Between a robot wrist's last drive and its tool flange sits a body that carries the tool's load and a guiding grip. Heights are from the drive's output face, toward the tool; angles are from the grip.

- Drive: ring 78 mm across. The fixed wrist, 87 mm across, begins 21.9 mm below the face. Above the face a cone, at most 62.4 mm across, stands out 23 mm. Four M3 screw heads on its end reach 26 mm; over them the tool flange's back is hollow, up to 28.5 mm.
- Eight M3 screws on radius 35.5 mm, from 22.5 degrees, hold tool flange and body to the drive.
- A 3 mm dowel in the drive stands out 3 mm on the same radius at −45 degrees. The tool flange needs a like dowel there, and a centring bore for its 63.56 mm spigot.
- Grip: saddle for an 87 mm cylinder, one M5 screw at 10 mm height, leads through an 8 mm sleeve at 16.5 mm, 6.5 mm off centre.
- Load: 3 kg and a tool; 12 N m of roll, 23 N m at its peak. 100 a year.

Everything is round about one axis, so I turn the body from 6061-T6 bar and then drill and mill it. The cone sets its height: at 24 mm the body ends 1 mm beyond it, and no further out, since every millimetre adds to the wrist's load. The screw heads on the cone stand 2 mm past the body, so the tool flange must keep its hollow back, which clears them by 2.5 mm.

Below the face a skirt surrounds the drive's ring. Its 78.1 mm bore centres the body, and it stops 1.4 mm short of the fixed wrist. Above, the bore is 63.6 mm. It clears the cone and takes the tool flange's spigot with 0.04 mm of play. The 11.7 mm wall left there holds the eight screw holes, and gives the M5 a full thread.

The skirt already centres, so a round hole for the drive's dowel would fight it. The dowel enters a radial slot, 3 by 3.5 mm and 3.2 mm deep, and only fixes the angle. The 3 mm hole above it takes the tool flange's own dowel. Between the M5 hole and the 8 mm lead hole, 2.7 mm of metal remains.

The part in OpenSCAD (millimetres):

```openscad
// Flange body. z runs toward the tool, with the drive's output face at z = 73; x points to the grip.

$fn = 96;
eps = 0.01;

FLANGE_FACE = 107;
A7_SEAM = 52;
WRIST_R = 43.5;
SEAM_GAP = 0.5;
RING_TO = 21;
CLEAR_M3 = 3.4;
FACE_BOLT_R = 35.5;                  // in the wrist drives' output faces
FACE_BOLTS = 8;
DOWEL = [3, 8];                      // clocks what is bolted to those faces, and the tool flange
DOWEL_AT = 67.5;
DOWEL_SEAT = 5;
DOWEL_SLOT = 3.5;                    // beside a close spigot the dowel stands in a radial slot of this length, and only clocks
GRIP_STUD_AT = 83;
GRIP_LEAD_AT = [6.5, 89.5];
GRIP_LEAD_HOLE = 8;
GRIP_SADDLE = 5;                     // the wall that is screwed to the flange body
FLANGE_FROM = 97;
FLANGE_BORE = 31.8;
WRIST_OUTPUT_R = 39;

FLANGE_BODY = [
    [FLANGE_BORE, A7_SEAM + RING_TO],
    [WRIST_OUTPUT_R + 0.05, A7_SEAM + RING_TO],
    [WRIST_OUTPUT_R + 0.05, A7_SEAM + 1],
    [WRIST_OUTPUT_R + 0.55, A7_SEAM + SEAM_GAP],
    [WRIST_R - 0.4, A7_SEAM + SEAM_GAP],
    [WRIST_R, A7_SEAM + SEAM_GAP + 0.4],
    [WRIST_R, FLANGE_FROM - 1],
    [WRIST_R - 1, FLANGE_FROM],
    [FLANGE_BORE + 0.5, FLANGE_FROM],
    [FLANGE_BORE, FLANGE_FROM - 0.5]
];
FLANGE_BOLTS_FIRST = 22.5;
FLANGE_DOWEL = FLANGE_BOLTS_FIRST - DOWEL_AT;
FLANGE_SLOT = DOWEL[1] - DOWEL_SEAT + 0.2;     // the depth of the slot for the A7 drive's dowel
GRIP_STUD_SEAT = WRIST_R + GRIP_SADDLE - 0.5;  // the washer's seat

// A cylinder along z.
module post(radius, start, end) {
    translate([0, 0, start])
        cylinder(r = radius, h = end - start);
}

// The profile of the radial slot for the dowel, along x.
module dowel_slot() {
    hull()
        for (side = [-1, 1])
            translate([side * (DOWEL_SLOT - DOWEL[0]) / 2, 0])
                circle(d = DOWEL[0]);
}

difference() {
    rotate_extrude($fn = 192)
        polygon(FLANGE_BODY);

    for (k = [0 : FACE_BOLTS - 1])
        rotate([0, 0, FLANGE_BOLTS_FIRST + 360 * k / FACE_BOLTS])
            translate([FACE_BOLT_R, 0, 0])
                post(CLEAR_M3 / 2, A7_SEAM + RING_TO - 1, FLANGE_FACE);

    rotate([0, 0, FLANGE_DOWEL])
        translate([FACE_BOLT_R, 0, 0]) {
            post(DOWEL[0] / 2, A7_SEAM + RING_TO - 1, FLANGE_FACE);
            translate([0, 0, A7_SEAM + RING_TO - eps])
                linear_extrude(FLANGE_SLOT + eps)
                    dowel_slot();
        }

    // M5 for the grip, and its leads
    translate([GRIP_STUD_SEAT, 0, GRIP_STUD_AT])
        rotate([0, 90, 0])
            post(2.5, -25, 0);
    translate([0, GRIP_LEAD_AT[0], GRIP_LEAD_AT[1]])
        rotate([0, 90, 0])
            post(GRIP_LEAD_HOLE / 2, 25, 50);
}
```
